A cutting gantry's far end rolls along a rail on this plate. x counts outward from the rail's centreline, y from the front of the truck's cover.

- Four rollers hang below on upright pins with 10 mm shanks, at x ±68.65, y 25 and 335.
- The beam's end lies across the top at y 110 to 150, with up to 320 N. Under it is a 1 mm acetal pad, held by M4 screws at x ±40, y 102.
- A steel bracket, 120 wide with a 60 mm foot, stands behind the beam from y 151 and must stay square to the plate. Its M8 screws are at x ±24, y 172 and 198.
- A motor unit sits on top. Its pinion, 33 mm in diameter, goes down through the plate at x 0, y 290, moves up to 2 mm sideways and pushes with 570 N along y. The unit swings on an M6 shoulder screw at x -15, y 335, and another at x 3, y 249 keeps it down. The block for its spring has M5 screws at x -16, y 218.5 and 237.5.
- A guard round the pinion hangs below on M4 countersunk screws at x 19, y 271 and 309. Their heads lie under the motor unit, so they must be flush.
- The cover measures 187 x 357 mm inside. It has M4 clearance holes at half the plate's height: y 18, 186 and 348 outside, y 348 inside.
- Sparks and dust; 300 a year.

The plate is a laser-cut blank of 10 mm 6061-T6. All holes but those for the dowels are drilled, reamed and tapped in one jig, which keeps the four roller pins true to each other.

Between rollers 310 mm apart, the beam gives 320 x 105 x 205 / 310 = 22 N m. Over a section of 185 x 10 mm that is about 7 MPa, so strength does not set the thickness. The threads do: M8 for the bracket gets 10 mm of length, and M4 in the edges keeps 3 mm of metal above and below.

At 185.4 x 355.4 mm, the plate leaves 0.8 mm all round for the cover's welds and paint. The 42 mm window lets the motor unit drop in with its pinion on, and leaves 4.5 mm round the teeth.

Two dowel holes are reamed together with the bracket at assembly, once it has been set square.

The model, in build123d:

```python
"""Far truck plate."""

from collections import namedtuple
from math import radians, tan
from build123d import *

UP = (0, 0, 1)
DOWN = (0, 0, -1)
LEFT = (-1, 0, 0)
RIGHT = (1, 0, 0)
CUT = Mode.SUBTRACT
Holes = namedtuple("Holes", "mouths way d depth kind blind sink", defaults=("drill", False, 0))
PITCH = {3: 0.5, 4: 0.7, 5: 0.8, 6: 1, 8: 1.25, 10: 1.5}
CLEAR = {3: 3.4, 4: 4.5, 5: 5.5, 6: 6.6, 8: 9}
SUNK_HEAD = 2.24  # ISO 10642: head over thread
LEAD_IN = 0.5
RAIL_ROD_X = 48
MODULE = 1.5
PINION_TEETH = 20
PINION_R = MODULE * PINION_TEETH / 2
ROLLER_REACH = 20.65
PIN_D = 10
SKIN, SKIN_PLAY = 1.5, 0.8  # all round a truck plate, for the welding and the coat of its cover; a shim fills it at each screw
TRUCK_L, PLATE_T = 360, 10
TRUCK_ROLLER_X, TRUCK_ROLLER_YS = RAIL_ROD_X + ROLLER_REACH, (25, 335)
SKIRT_SCREW_YS = (18, 186, 348)
Y_DRIVE_Y, DRIVE_WINDOW_D = 290, 42
FAR_W = 190
PIVOT_Y = 45
KEEPER_AT = (3, -41)
SHOULDER_SCREWS = [(-PINION_R, PIVOT_Y), KEEPER_AT]  # the motor unit swings on the first, which is on the pinion's pitch line, so the driving force can't turn it; the second keeps it down
GUARD_SCREWS = [(19, -19), (19, 19)]
SPRING_Y = -62
SPRING_BLOCK_X = -16
SPRING_BLOCK_SCREWS = [(SPRING_BLOCK_X, SPRING_Y + s * 9.5) for s in (-1, 1)]
GLIDE_T = 1
GLIDE_SCREWS = [(-40, 102), (40, 102)]
BRACKET_FOOT_XS = (-24, 24)
BRACKET_FOOT_YS = (171, 197)
BRACKET_DOWELS = [(-48, 190), (48, 190)]
TRUCK_HOLES = [
    Holes([(s * TRUCK_ROLLER_X, y, 0) for s in (-1, 1) for y in TRUCK_ROLLER_YS], UP, PIN_D, PLATE_T, "ream", sink=PIN_D + 2 * LEAD_IN),
    Holes([(x, y, PLATE_T) for x, y in GLIDE_SCREWS], DOWN, 4, PLATE_T, "tap"),
    Holes([(x, Y_DRIVE_Y + y, PLATE_T) for x, y in GUARD_SCREWS], DOWN, CLEAR[4], PLATE_T, sink=4 * SUNK_HEAD),
    Holes([(x, Y_DRIVE_Y + y, PLATE_T) for x, y in SHOULDER_SCREWS], DOWN, 6, PLATE_T, "tap"),
    Holes([(x, Y_DRIVE_Y + y, PLATE_T) for x, y in SPRING_BLOCK_SCREWS], DOWN, 5, PLATE_T, "tap")]
NEAR_BRACKET_HOLES, FAR_BRACKET_HOLES = ([
    Holes([(x, y + back, PLATE_T) for x in BRACKET_FOOT_XS for y in BRACKET_FOOT_YS], DOWN, 8, PLATE_T, "tap"),
    Holes([(x, y + back, PLATE_T) for x, y in BRACKET_DOWELS], DOWN, 5.98, PLATE_T, "ream", sink=7)] for back in (0, GLIDE_T))
FAR_EDGES = (SKIN + SKIN_PLAY - FAR_W / 2, FAR_W / 2 - SKIN - SKIN_PLAY)
FAR_INNER_SCREW_YS = SKIRT_SCREW_YS[2:]
FAR_TRUCK_HOLES = TRUCK_HOLES + FAR_BRACKET_HOLES + [
    Holes([(x, y, PLATE_T / 2) for y in ys], way, 4, 10, "tap", True) for x, way, ys in zip(FAR_EDGES, (RIGHT, LEFT), (FAR_INNER_SCREW_YS, SKIRT_SCREW_YS))]


def facing(at, way):
    """The place at a point, with its z along a way."""
    return Plane(at, z_dir=way).location


def pegs(points, way, d, length, mode=Mode.ADD):
    """Cylinders that start at the points and run along a way."""
    with Locations(*[facing(p, way) for p in points]):
        Cylinder(d / 2, length, align=(Align.CENTER, Align.CENTER, Align.MIN), mode=mode)


def disc(d, z0, z1, mode=Mode.ADD, at=(0, 0)):
    pegs([(*at, z0)], UP, d, z1 - z0, mode)


def cones(points, way, d0, d1, length, mode=Mode.ADD):
    with Locations(*[facing(p, way) for p in points]):
        Cone(d0 / 2, d1 / 2, length, align=(Align.CENTER, Align.CENTER, Align.MIN), mode=mode)


def pad(plane, at, width, height, radius, amount, mode=Mode.ADD):
    """A rounded rectangle on a plane, extruded."""
    with BuildSketch(plane) as outline:
        with Locations(at):
            RectangleRounded(width, height, radius)
    extrude(outline.sketch, amount, mode=mode)


def drill_point(d):
    return d / 2 / tan(radians(59))


def drill(table):
    """Cuts a table of holes. A blind thread is drilled three pitches deeper, a blind reamed hole 0.5."""
    for row in table:
        pegs(row.mouths, row.way, row.d, row.depth, CUT)
        if row.blind:
            core, depth = (row.d - PITCH[row.d], row.depth + 3 * PITCH[row.d]) if row.kind == "tap" else (round(row.d) - 0.2, row.depth + 0.5)
            pegs(row.mouths, row.way, core, depth, CUT)
            cones([Vector(p) + Vector(row.way) * depth for p in row.mouths], row.way, core, 0, drill_point(core), CUT)
        if row.sink:
            cones(row.mouths, row.way, row.sink, row.d, (row.sink - row.d) / 2, CUT)


def truck_plate(edges):
    pad(Plane.XY, (sum(edges) / 2, TRUCK_L / 2), edges[1] - edges[0], TRUCK_L - 2 * (SKIN + SKIN_PLAY), 3, PLATE_T)
    disc(DRIVE_WINDOW_D, 0, PLATE_T, CUT, (0, Y_DRIVE_Y))


with BuildPart() as plate:
    truck_plate(FAR_EDGES)
    drill(FAR_TRUCK_HOLES)

result = plate.part
```
